The buffer arms on our gantry are rectangular hollow sections, 200 × 160 mm outside with 8 mm walls and 16 mm outer corner radii. The inner end carries a buffer; the outer end is open, and this part closes it.

It has to keep dirt and hands out and give the end a clean edge. Other parts of the frame are welded after the arm is closed, so the air inside will heat up and must be able to escape. The buffer's force passes into a post before it gets here, so there is no working load. Nothing stands close beyond the arm's end. The frame lives in a dry hall. Eight pieces a year.

A flat plate on the arm's end is enough. I make it 194 × 154 mm, 3 mm smaller than the arm on every side. That step gives a fillet weld a corner to lie in, so nothing needs grinding flush. The 12 mm corner radius follows the arm's own corner inside that margin.

The plate is S355 like the arm, so it welds without fuss, and 10 mm thick. That is a little more than the arm's 8 mm wall, so the edge does not burn away under the torch.

A 12 mm hole in the middle lets hot air out while the frame is welded. The whole part is one cut profile with one hole, and needs no machining.

The model, in build123d:

```python
"""Arm cap."""

from collections import namedtuple
from build123d import *

CAP_T = 10
POST = 200
ARM_H = 160
DOWN = (Align.CENTER, Align.CENTER, Align.MAX)
PITCH = {3: 0.5, 4: 0.7, 5: 0.8, 6: 1, 8: 1.25, 10: 1.5, 12: 1.75, 14: 2, 16: 2, 20: 2.5}
Holes = namedtuple("Holes", "spots d depth kind sink pitch", defaults=("clear", 0, 0))


def each(outer, inner):
    """Every place of inner within every place of outer."""
    return [a * b for a in outer for b in (inner if isinstance(inner, list) else [inner])]


def drill(*patterns):
    for h in patterns:
        with Locations(*each(h.spots, Pos(0, 0, 1))):
            Cylinder(h.d / 2, h.depth + 1, align=DOWN, mode=Mode.SUBTRACT)
        if h.kind == "blind":
            core, deep = (h.d - PITCH[h.d]) / 2, h.depth + 3 * PITCH[h.d]
            with Locations(*h.spots):
                Cylinder(core, deep, align=DOWN, mode=Mode.SUBTRACT)
            with Locations(*each(h.spots, Pos(0, 0, -deep))):
                Cone(0, core, 0.6 * core, align=DOWN, mode=Mode.SUBTRACT)
        if h.sink:
            with Locations(*h.spots):
                Cone(0, h.sink / 2, h.sink / 2, align=DOWN, mode=Mode.SUBTRACT)


def plate(w, length, t, holes=(), corner=5, x=0, y=0):
    with BuildPart() as flat:
        with BuildSketch():
            with Locations((x, y)):
                RectangleRounded(w, length, corner)
        extrude(amount=t)
        drill(*holes)
    return flat.part


w = POST - 6
h = ARM_H - 6
y = 0

result = plate(w, h, CAP_T, [Holes([Pos(0, y, CAP_T)], 12, CAP_T)], 12)
```
